A levelling rod on our palletizing robot ends in a spherical rod end, held to the side of the wrist by an M16 screw. The ball has to stand off the wrist's flat face by 16.25 mm, so that the rod runs parallel to the arm. Please design what goes between, for 150 robots a year.

The ball is 21 mm wide with a 16 mm bore, and its end face is only 19 mm across. The eye round it is 42 mm in diameter and 15 mm wide, and needs freedom to tilt by 10 degrees. The rod pulls and pushes with up to 8 kN at the ball's centre. The place is dusty but dry.

The ball's end face is the hard part. Inside its 19 mm rim, only a ring about 1 mm wide bears on the spacer, so the screw's clamp is concentrated there. I take C45, which bears more than mild steel. 

The outside is 25 mm. On the wrist's side this gives a broader foot against the rod's bending moment, 8 kN × 26.75 mm = 214 N m. Keeping it closed takes about 48 kN of clamp, more than the ball's rim bears, so at the peak the screw bends too. That is to be tested. On the eye's side it still lets the eye tilt: there are 3 mm between them, which at 12.5 mm radius allows about 13 degrees.

It is turned from bar, 16.25 mm long, with both ends faced square and 0.5 mm chamfers. The 16.5 mm bore slips over the screw. Blackening leaves the faces true, where paint would creep.

The model, in FreeCAD:

```python
"""Wrist spacer."""

import FreeCAD as App
import Part
from FreeCAD import Vector

T25 = 25.4
T32 = 31.75
BRACKET_OUT = 171.4
FORK_IN = 72
FORK_OUT = FORK_IN + T32
BALL_W = 21
ROD_WASHER = 5
ROD_Y = BRACKET_OUT - T25 - ROD_WASHER - BALL_W / 2


def half_section(*corners):
    """The (radius, z) outline of a turned piece."""
    points = [Vector(r, 0, z) for r, z in corners]
    return Part.Face(Part.makePolygon(points + points[:1]))


def sleeve(outer, bore, length, edge=0.5):
    ro, ri = outer / 2, bore / 2
    section = half_section(
        (ri, edge), (ri, length - edge),
        (ri + edge, length), (ro - edge, length),
        (ro, length - edge), (ro, edge),
        (ro - edge, 0), (ri + edge, 0),
    )
    return section.revolve(Vector(0, 0, 0), Vector(0, 0, 1), 360)


def make_spacer(outer, length):
    return sleeve(outer, 16.5, length)


def make_wrist_spacer():
    return make_spacer(25, ROD_Y - BALL_W / 2 - FORK_OUT)


result = make_wrist_spacer()
Part.show(result)
```
